A robot's arm stands on a turning hub in the robot's top plate. This part holds the hub's two bearings in that plate.

Heights are from the plate's upper face.

- Plate: 5 mm thick, with a 60.2 mm hole and four M4 threads on a 74 mm circle.
- Bearings: two, 40 x 52 x 7 mm. The hub's shoulder bears on the upper one at +5 mm; the drive pulley's rim bears on the lower one at -41 mm.
- A wave spring, 2.4 mm high as fitted, preloads the pair with 100 N through the lower outer ring, which must be free to slide.
- The hub's flange, 64 mm across, turns from +8 mm upward.
- The shoulder motor can tilt the hub with 10 N m.
- The arm's tip is 670 mm away, so play shows.
- 200 a year.

Play at the bearings grows over a 670 mm arm, so both seats must be round, in line and close in size. That calls for turning; aluminium bar is stiff enough and light.

The two bearing faces set the length at 46 mm, with the bearings 39 mm apart. A tilt of 10 N m then puts 10 / 0.039 = 256 N on each.

The upper seat is 51.99 mm, so that bearing is pressed home. The lower one is 52.02 mm and 9.4 mm deep: bearing plus spring, with the ring free to slide. Between them the bore narrows to 47 mm, which leaves a 2.5 mm shoulder for the upper bearing and for the spring.

The 60 mm body leaves 4 mm of wall round the seats. A flange 84 mm across and 5 mm thick lies on the plate. Its screw heads rise above the hub flange's lower face but stand 1.5 mm outside its rim.

The part in build123d (millimetres):

```python
"""Turret housing. Its lower end lies on z = 0, so the plate's upper face is at z = 41; RING_Z gives the bearings' undersides from the floor."""

import math
from build123d import *

RING_OD = 52
RING_W = 7
RING_Z = (1008, 1047)
RING_PLAY = 0.02
WAVE_H = 2.4
HOUSING_D = 60
HOUSING_FLANGE = 84
HOUSING_PCD = 74
CLEAR = {2: 2.2, 2.5: 2.8, 3: 3.4, 4: 4.5, 5: 5.5, 6: 6.6, 8: 9}  # clearance holes
TIGHT = 0.01
LEAD_IN = 0.4


def ring(pcd, count=4, start=45):
    return [(pcd / 2 * math.cos(a), pcd / 2 * math.sin(a)) for a in (math.radians(start + 360 * k / count) for k in range(count))]


def rod(at, d, z0, z1):
    """A round bar along the Z of a place."""
    return at * Solid.make_cylinder(d / 2, z1 - z0, Plane((0, 0, z0)))


def turned(*points):
    """A solid of revolution about Z from (radius, z) corners."""
    return Solid.revolve(Face(Wire.make_polygon([(r, 0, z) for r, z in points])), 360, Axis.Z)


def bar(*steps, edge=0.5):
    """The outline of a stepped bar from (diameter, length) pairs, rising from z = 0, both ends chamfered."""
    points, z = [], 0
    for d, length in steps:
        points += [(d / 2, z), (d / 2, z + length)]
        z += length
    (r0, _), (r1, _) = points[0], points[-1]
    return [(r0 - edge, 0), (r0, edge), *points[1:-1], (r1, z - edge), (r1 - edge, z)]


HOUSING_L, HOUSING_RIM = RING_Z[1] + RING_W - RING_Z[0], 5
HOUSING_LINE = bar((HOUSING_D, HOUSING_L - HOUSING_RIM), (HOUSING_FLANGE, HOUSING_RIM))
UPPER_SEAT, LOWER_SEAT = ([(d / 2 + LEAD_IN, 0), (d / 2, LEAD_IN), (d / 2, deep), (RING_OD / 2 - 2.5, deep)] for d, deep in ((RING_OD - TIGHT, RING_W), (RING_OD + RING_PLAY, RING_W + WAVE_H)))

with BuildPart() as housing:
    add(turned(*HOUSING_LINE, *((r, HOUSING_L - z) for r, z in UPPER_SEAT), *LOWER_SEAT[::-1]))
    add([rod(Pos(*p), CLEAR[4], HOUSING_L - HOUSING_RIM, HOUSING_L) for p in ring(HOUSING_PCD)], mode=Mode.SUBTRACT)

result = housing.part
```
